Six of these spacers hold the landing-gear hoops of a 97 kg unmanned helicopter off its frame, three on each side. Distances are from the aircraft's centre plane.

The frame's side plate is 3 mm thick and its outer face is at 93 mm; it has a 6.6 mm hole for an M6 screw. The hoop has a welded sleeve, 10 mm outside and 7 mm bore, whose inner end is at 204 mm, also for an M6 screw. In between, the post passes through a 17 mm hole in the body shell without touching it.

For a hard landing take 3 g, shared by these six posts and four other supports: 290 N across each post's end. Both ends are clamped flat. Expect rain, mud and frequent removal of the hoops. Make 240 a year.

The gap is 204 - 93 = 111 mm, and that is the length. Both ends must be square, since the clamped faces carry the bending.

With both ends held, 290 N gives 290 x 111 / 2 = 16 N m at each end. A 14 mm round bar, less its M6 hole, sees about 62 MPa, which 6061 takes easily, and it leaves 1.5 mm all round in the shell's hole. The diameter also gives the plate a broad seat and covers the whole end of the 10 mm sleeve.

So the post is bar stock sawn a little long and faced square at both ends in the lathe, to 111 mm, with an M6 thread 16 mm deep in each end. The hoop's screw reaches 11 mm into it, nearly two diameters, which suits screws that come out often. The round post has nothing to hold it by, and a hoop screw stiff with mud and corrosion could unscrew it from the plate, out of sight in the shell. So the plate's screw goes in with high-strength thread locker, and the hoop's with a low-strength one, which also keeps water out of the thread and is renewed each time the hoop goes back on. Nothing else needs machining, which is welcome at 240 a year.

The part in FreeCAD (millimetres):

```python
"""Hoop post. It lies along z; z = 0 is its end on the side plate, 93 mm from the aircraft's centre plane, and +z points outboard."""

import FreeCAD as App
import Part
from FreeCAD import Vector

FRAME_Y = 90
FRAME_T = 3
POST_D = 14
TUBE_D = 22
HOOP_Y = 216
FERRULE_L = TUBE_D + 2
Z = Vector(0, 0, 1)
PITCH = {2.5: 0.45, 3: 0.5, 4: 0.7, 5: 0.8, 6: 1, 8: 1.25, 10: 1.5, 16: 2}  # ISO 261


def tapped(at, along, m, depth):
    return Vector(*at), along, m, depth, round(m - PITCH[m] + 0.01, 1), depth + 2.5 * PITCH[m]


def drill(part, holes):
    """Cuts holes into the part: the thread length, the pilot and its point."""
    for at, along, d, depth, pilot, pilot_depth in holes:
        part = part.cut(Part.makeCylinder(d / 2, depth, at, along))
        part = part.cut(Part.makeCylinder(pilot / 2, pilot_depth, at, along))
        part = part.cut(Part.makeCone(pilot / 2, 0, 0.3 * pilot, at + along * pilot_depth, along))
    return part


HOOP_POST_L = HOOP_Y - FERRULE_L / 2 - FRAME_Y - FRAME_T
HOOP_POST_HOLES = [tapped((0, 0, 0), Z, 6, 16), tapped((0, 0, HOOP_POST_L), Z * -1, 6, 16)]  # thread locker: high-strength at the plate, low-strength at the hoop


def make_hoop_post():
    post = Part.makeCylinder(POST_D / 2, HOOP_POST_L)
    return drill(post, HOOP_POST_HOLES)


result = make_hoop_post()
Part.show(result)
```
